In a surveying telescope this part carries the focusing lens along the sight axis, 5 mm each way, without turning or rattling. Datum: the body's rear face at mid travel; positive is towards the eye.
- Lens: 18 x 3, front face at -43.2.
- Focus ring: aluminium, M52 x 1.5 inside, turned by hand.
- Body: bore 28 from -37 to -10, where a step faces the eye; ahead of the bore a passage of 22.5. A sprung ball presses sideways with 11 N at -18. Opposite the ball a relief, 12 wide and 1.4 deep, runs the whole length of the bore; the slide bears on its two edges.
- A glass cube begins at -50.
- Three fixed rods, 3.5 across, on radius 22, 120° apart.
- A fixed plate at +9.6 carries a prism, 23 across, that begins at +1.6.
- Step and plate are the end stops.
- Air must pass freely, since the telescope is sealed.
- -20 to +50 °C; 600 a year.

It slides in aluminium and is driven by an aluminium thread, so I make it of brass C360, which doesn't seize there and turns cleanly.

The flange carries the M52 thread from -5 to +4.6. At 5 mm of travel these ends meet the step at -10 and the plate at +9.6, so the flange makes its own stops. The web is bored to 24 and slips over the 23 mm prism.

The barrel is 27.98 in a bore of 28, and at least 15 of its length stays guided. The piece weighs about 130 g, or 1.3 N, so the ball's 11 N holds it against one side in any position.

A nose of 21 takes the lens forward. At full travel it ends at -49.2, 0.8 short of the cube. Three reamed holes of 3.6 run on the rods, and three 4 mm vents let air through the flange. Past the barrel, which all but fills its bore, the air goes by the body's relief.

The part in FreeCAD (millimetres):

```python
"""Focus slide. The ring's thread moves it along three guides; air passes its flange by three vents, so it doesn't pump"""

import math
import FreeCAD as App
import Part
from FreeCAD import Vector

EYE_PLATE_H = 9.6
FOCUS_THREAD = 52
FOCUS_TRAVEL = 5
SKIRT_L = 10
GUIDE_R, GUIDE_D, SLIDE_D, SLIDE_PLAY, NOSE_D = 22, 3.5, 28, 0.02, 21


def polar(r, angle):
    return r * math.cos(math.radians(angle)), r * math.sin(math.radians(angle))


def around(r, count, first=0):
    return [polar(r, first + k * 360 / count) for k in range(count)]


def turn(*corners):
    """Revolves corners (diameter, height)."""
    points = [Vector(d / 2, 0, z) for d, z in corners]
    half = Part.Face(Part.makePolygon(points + points[:1]))
    return half.revolve(Vector(0, 0, 0), Vector(0, 0, 1), 360)


def holes(spots, d, depth):
    return [Part.makeCylinder(d / 2, depth, Vector(x, y, -depth)) for x, y in spots]


GUIDE_SPOTS = around(GUIDE_R, 3)
SLIDE_RIM, SLIDE_L, NOSE_L, FOCUS_LENS_D = (FOCUS_TRAVEL - SKIRT_L, EYE_PLATE_H - FOCUS_TRAVEL), 31, 44.2, 18
SLIDE_GUIDES = holes(GUIDE_SPOTS, GUIDE_D + 0.1, -SLIDE_RIM[0])
SLIDE_VENTS = holes(around(19, 3, 60), 4, -SLIDE_RIM[0])

low, high = SLIDE_RIM
p = turn(
    (FOCUS_LENS_D - 2, -NOSE_L),
    (NOSE_D - 2 * 0.3, -NOSE_L),
    (NOSE_D, -NOSE_L + 0.3),
    (NOSE_D, -SLIDE_L),
    (SLIDE_D - SLIDE_PLAY - 2 * 0.5, -SLIDE_L),
    (SLIDE_D - SLIDE_PLAY, -SLIDE_L + 0.5),
    (SLIDE_D - SLIDE_PLAY, low),
    (FOCUS_THREAD, low),
    (FOCUS_THREAD, high),
    (FOCUS_THREAD - 3.8, high),
    (FOCUS_THREAD - 3.8, 0),
    (24, 0),
    (24, 3 - SLIDE_L),
    (FOCUS_LENS_D + 0.05, 3 - SLIDE_L),
    (FOCUS_LENS_D + 0.05, 1 - NOSE_L),
    (FOCUS_LENS_D - 2, 1 - NOSE_L),
)
p = p.cut(SLIDE_GUIDES + SLIDE_VENTS)

result = p
Part.show(result)
```
